- Last piece of a press-tending robot, to which customers bolt their grippers. It turns the part over.
- Gripper side: ISO 9409-1-125-6-M10, with six M10 threads on a 125 mm circle, a 10 mm dowel hole on the same circle and an 80 mm centring recess.
- Robot side: the output of a reducer, 105 mm across, with six M8 threads on a 58 mm circle. The reducer's fixed case begins 10 mm behind the output's face.
- Gripper and part weigh 80 kg. The drive's peak torque is 264 N m.
- Grippers are changed often, and their screws differ in length.
- Oil mist and scale; 150 a year.

Grippers come and go, so the M10 threads must last. I turn the flange from C45 and zinc it; threads in aluminium would wear out sooner.

The standard fixes holes and recess; the rim is 145 mm, not its 160. Behind it, the flange steps down to a neck of 112 mm. The M10 threads, on their 125 mm circle, then run right through a 17 mm rim into open air, and a gripper's screw that is too long doesn't bottom in a blind hole. It may reach 35 mm into the flange at most, and customers must be told so: 21 mm behind the rim, and so 38 mm from the flange's front, stands the reducer's fixed case, 118 mm across there. A screw that reached it would press on the case instead of clamping the gripper, or jam the drive.

A 3 mm skirt fits over the reducer's 105 mm output and centres the flange. Six M8 screws hold it from the front, with their heads sunk below the floor of the 80 mm recess, where no gripper touches them. At 25 kN each, with a friction of 0.15 on a 29 mm radius, they hold 650 N m against the drive's 264.

The whole flange is 31 mm deep with its skirt, and the gripper sits only 28 mm in front of the output's face, which keeps the load close to the reducer's bearings.

The model, in FreeCAD:

```python
"""Tool flange."""

import math
import FreeCAD as App
import Part
from FreeCAD import Vector


def polar(r, angle):
    return (r * math.cos(math.radians(angle)), r * math.sin(math.radians(angle)))


def ring(d, count, first=0):
    """Places on a bolt circle."""
    return [polar(d / 2, first + 360 * k / count) for k in range(count)]


slip = 0.04
clear = {3: 3.4, 4: 4.5, 5: 5.5, 6: 6.6, 8: 9, 10: 11, 12: 13.5, 16: 17.5, 20: 22}
roll_out_screws = ring(58, 6)
tool_h, tool_screws, tool_dowel = 28, ring(125, 6, 30), (62.5, 0)  # ISO 9409-1-125-6-M10
tool_flange_rows = [(0, 0), (52.5 + slip / 2, 0), (52.5 + slip / 2, -3, 0.5), (56, -3, 0.5), (56, 11), (72.5, 11, 1), (72.5, tool_h, 1), (40, tool_h, 1), (40, tool_h - 8), (0, tool_h - 8)]


def chamfered(rows):
    """The points of a turned section from (radius, z) rows; a third number is a chamfer at that corner."""
    points = []
    for before, (r, z, *c), after in zip(rows[-1:] + rows, rows, rows[1:] + rows[:1]):
        if c:
            points += [(r + (p[0] - r) * c[0] / math.dist(p[:2], (r, z)), z + (p[1] - z) * c[0] / math.dist(p[:2], (r, z))) for p in (before, after)]
        else:
            points.append((r, z))
    return points


def section(rows):
    """A half section about Z, for revolve."""
    points = [Vector(r, 0, z) for r, z in chamfered(rows)]
    return Part.Face(Part.makePolygon(points + points[:1]))


def holes(z, places, radius, depth):
    """Cylinders to cut, running down from the face at z."""
    return [Part.makeCylinder(radius, depth, Vector(x, y, z - depth)) for x, y in places]


piece = section(tool_flange_rows).revolve(Vector(0, 0, 0), Vector(0, 0, 1), 360)
cuts = holes(tool_h - 8, roll_out_screws, clear[8] / 2, tool_h)
cuts += holes(tool_h - 8, roll_out_screws, 7, 8.5)
cuts += holes(tool_h, tool_screws, 5, tool_h)
cuts += holes(tool_h, [tool_dowel], 5, 11)
for tool in cuts:
    piece = piece.cut(tool)

result = piece.removeSplitter()
Part.show(result)
```
